A small plunger valve has to be mounted beside a soap cutter's upright plate, where the blade slide presses it at the end of each cut. Design its mount.

The plate's left edge is 20 mm wide and has two M4 threads on its centre line, 27 and 39 mm above the bed. Measure outward from that edge, and back from the plate's front face.

The valve is 16 mm thick, 27 mm wide and 38 mm high. Its plunger axis must be 18 mm out and 12.5 mm back, with the valve's top 84.5 mm above the bed. Two M3 screws, 25 mm long, go through its thickness, 9 mm to either side of the axis and 18 mm below the top.

The height needs fine setting by 1.5 mm up or down, with the tubes connected and the valve in place. The plunger is pressed down with up to 53 N.

The axis is 18 mm out and the valve is 16 mm thick, so the gap to fill is 18 - 8 = 10 mm. A flat 10 mm plate does that, milled from 6061-T6 bar, 30 x 65 mm.

Height setting with the valve in place means that the fixing screws can't be behind it. The plate therefore reaches 27 mm below the valve, and both M4 screws sit there, 12 mm apart, where a key gets at them. They pass through upright slots, 4.5 mm wide, that allow 1.5 mm each way. With two screws in line, the valve stays nearly upright while it is moved: 0.5 mm of play in the slots, over 12 mm, lets it lean by up to 2.4°, which shifts the plunger by about 2 mm. So the mount's front edge, which stands 1 mm proud of the upright's front face, must be set parallel to that face before the screws are tightened.

Two M3 threads run through the plate for the valve. The 25 mm screws reach 9 mm into them and stop short of the machine's plate.

53 N is a small load for two M4 clamping by friction.

The part in CadQuery (millimetres):

```python
"""Trip spacer. Lies on the face that meets the upright: x runs forward from its rear edge, y up from its lower end, z outward.

TRIP, SPACER_Y, SPACER_Z and SPACER_SCREWS are in the machine's axes: x from the upright's left edge, negative outward; y backward, with the upright's front face at 152;
z up from the bench, with the bed at 15. The tappet is the sprung pin on the blade slide that presses the valve.
"""

import cadquery as cq

CLEARANCE = {3: 3.4, 4: 4.5, 6: 6.6, 8: 9}
EDGE = 0.5  # chamfer round the faces of milled plates
LEAD_IN = 0.3  # chamfer at the mouths of tapped and reamed holes

# TDA 25 x 80: 161 long over its 10 mm rod plate, whose place the blade holder takes
BLADE_CYL_LENGTH = 142
BLADE_CYL_STROKE = 80
BLADE_CYL_GAP = 9  # from the body to the rods' ends, rods in
BLADE_CYL_ROD = 12
UPRIGHT_Y = 152
UPRIGHT_T = 20
UPRIGHT_MID = UPRIGHT_Y + UPRIGHT_T / 2
BLADE_CYL_TOP = 336
ROD_SEAT = (BLADE_CYL_ROD + 0.1, 1)  # diameter, depth: the rods' ends locate the holder
HOLDER_TOP = BLADE_CYL_TOP - BLADE_CYL_LENGTH - BLADE_CYL_GAP + ROD_SEAT[1]
TAPPET_OUT = 5.5
TAPPET_GIVE = 1  # at the end of the cut, once it has pressed the trip valve's plunger home
TRIP_T = 16
TRIP_W = 27
TRIP_STROKE = 3
TRIP_HOLES, TRIP_HOLE_Z = (-9, 9), -18
SPACER_T, SPACER_W = 10, 30
SPACER_Y = 151
TRIP_PLUNGER = 5  # it stands this high
TRIP = (-SPACER_T - TRIP_T / 2, SPACER_Y + TRIP_W / 2, HOLDER_TOP - TAPPET_OUT - BLADE_CYL_STROKE + TAPPET_GIVE + TRIP_STROKE - TRIP_PLUNGER)
SPACER_H = 65  # it reaches below the valve, where a key gets at its screws
SPACER_Z = TRIP[2] - SPACER_H
SPACER_SCREWS = (SPACER_Z + 7.5, SPACER_Z + 19.5)  # z
SPACER_SET = 1.5  # each way in its slots; the valve switches fully and the tappet has travel left at either end

SPACER_SLOTS = [(SPACER_Y + SPACER_W - UPRIGHT_MID, z - SPACER_Z) for z in SPACER_SCREWS]
SPACER_M3 = [(SPACER_Y + SPACER_W - TRIP[1] - y, SPACER_H + TRIP_HOLE_Z) for y in TRIP_HOLES]

spacer = (
    cq.Workplane("XY")
    .box(SPACER_W, SPACER_H, SPACER_T, centered=False)
    .faces("<Z or >Z")
    .edges()
    .chamfer(EDGE)
    .faces(">Z")
    .workplane(origin=(0, 0, 0))
    .pushPoints(SPACER_SLOTS)
    .slot2D(2 * SPACER_SET + CLEARANCE[4], CLEARANCE[4], 90)
    .cutThruAll()
    .pushPoints(SPACER_M3)
    .cskHole(3, 3 + 2 * LEAD_IN, 90)
)

result = spacer
```
